- Deck over the nose of a spraying drone's frame; carries about 0.4 kg of electronics. Datum: frame's middle, x to the nose, y left.
- It lies on a cross member, x 268 to 352, and on two beams, y ±160 to ±200. M5 skid bolts clamp it at x 289 and 331, y ±180.
- A canopy seals on it with a 5 mm wide foam ring, 140 × 166 outside, centred on x 331. M3 screws from above: x 263 and 397, y ±88.
- Board posts, M3: x 357 and 386, y 0 and ±56.
- Cover screws, M4, from below: (257, ±146), (370, ±128).
- Lined ways for 18 mm plugs: (292, ±108); for leads: (294, ±30), (380, ±108), (384, ±69), (366, −69). Those under the canopy are filled with silicone round their leads. M12 vents: (372, ±28).
- Hosed down daily. 1,000 a year.

Everything that this deck carries stands on one plane, so it is a flat 2 mm sheet of 5052, laser-cut and anodised. A flat sheet also gives the canopy's foam an even seat.

The outline follows its supports and loads. It runs from x 257.5 to 405 in the middle, so that the whole foam ring has metal under it. Two small ears reach back to x 249 for the cover's rear screws. The sides stop at y ±194, on the beams.

No hole cuts the foam ring. The nearest lead holes, 12 mm across at y ±69, end 3 mm inside it.

The canopy is screwed down from above, and 2 mm of sheet gives an M3 thread only four turns. Self-clinching nuts go in from below instead. Their 4.2 mm holes are drilled to size after the laser.

The plugs' holes are 23 mm, which leaves 20.6 mm inside a rubber lining. The ways at (294, ±30) are as wide, for the board's bundles of leads.

The model, in FreeCAD:

```python
"""Front deck."""

import math

import FreeCAD as App
import Part
from FreeCAD import Vector

BEAM_Y = 180
CROSS_X = 310
CROSS_W = 84
SHEET = 2  # decks and floors
DECK_END = 394
DECK_Y = 194
COVER_SCREWS = [(x, j * y) for x, y in ((257, 146), (370, 128)) for j in (-1, 1)]
DECK_PASS_X, DECK_PASS_Y = 294, 30  # leads go down into the cross member
LEAD_PASS_D, PLUG_PASS_D = 19, 23  # lined, the wider hole passes an arm's plug or a bundle of leads
SENSOR_PASS = (384, 69)
SMALL_PASS_D = 12
LEG_BOLT = 21
ARM_PLUG_Y = 108
ARM_PASS_X = 292
FEED_PASS_X = 380
CANOPY_X = (264, 398)
CANOPY_SCREWS = [(x, j * 88) for x in (263, 397) for j in (-1, 1)]
PAYLOAD_AT = (366, -69)
VENT_THREAD, CANOPY_VENTS = 12, [(372, j * 28) for j in (-1, 1)]  # in the deck under the canopy, facing down
HUB_BOARD_X = -362
HUB_BOARD_HOLES = [(x, y) for x in (-24, 5) for y in (-56, 0, 56)]
SIDES = (-1, 1)


def outline(corners, r):
    """A face through corners (x, y), rounded to radius r."""
    points = [Vector(x, y, 0) for x, y in corners]
    arcs = []
    for i, corner in enumerate(points):
        to_last = (points[i - 1] - corner).normalize()
        to_next = (points[(i + 1) % len(points)] - corner).normalize()
        half_angle = to_last.getAngle(to_next) / 2
        inward = (to_last + to_next).normalize()
        setback = r / math.tan(half_angle)
        middle = corner + inward * (r / math.sin(half_angle) - r)
        arcs.append((corner + to_last * setback, middle, corner + to_next * setback))
    edges = []
    for i, (start, middle, end) in enumerate(arcs):
        edges.append(Part.Arc(start, middle, end).toShape())
        edges.append(Part.LineSegment(end, arcs[(i + 1) % len(arcs)][0]).toShape())
    return Part.Face(Part.Wire(edges))


def both_sides(half):
    """A whole outline from its corners on the +y side."""
    return [*half, *((x, -y) for x, y in reversed(half))]


DECK_PASSES = [(DECK_PASS_X, j * DECK_PASS_Y) for j in SIDES]
ARM_PASSES, FEED_PASSES = ([(x, j * ARM_PLUG_Y) for j in SIDES] for x in (ARM_PASS_X, FEED_PASS_X))
LEG_BOLTS = [(CROSS_X + i * LEG_BOLT, j * BEAM_Y) for j in SIDES for i in (-1, 1)]
HUB_POSTS = [(-HUB_BOARD_X - x, y) for x, y in HUB_BOARD_HOLES]
CROSS_FACE = CROSS_X - CROSS_W / 2

CANOPY_PASSES, CLINCH_D = [*both_sides([SENSOR_PASS]), PAYLOAD_AT], 4.2

deck = outline(both_sides([
    (CANOPY_X[0] - 6.5, 94),
    (CROSS_FACE, 104),
    (CROSS_FACE, 136),
    (249, 136),
    (249, 156),
    (CROSS_FACE, 162),
    (CROSS_FACE, DECK_Y),
    (DECK_END - 26, DECK_Y),
    (DECK_END, 150),
    (DECK_END, 108),
    (CANOPY_X[1] + 7, 96),
]), 4).extrude(Vector(0, 0, SHEET))

holes = [
    Part.makeCylinder(d / 2, SHEET + 2, Vector(x, y, -1))
    for d, centres in (
        (5.5, LEG_BOLTS),
        (4.5, COVER_SCREWS),
        (PLUG_PASS_D, DECK_PASSES + ARM_PASSES),
        (LEAD_PASS_D, FEED_PASSES),
        (3.4, HUB_POSTS),
        (SMALL_PASS_D, CANOPY_PASSES),
        (VENT_THREAD + 0.3, CANOPY_VENTS),
        (CLINCH_D, CANOPY_SCREWS),
    )
    for x, y in centres
]

result = deck.cut(holes)
Part.show(result)
```
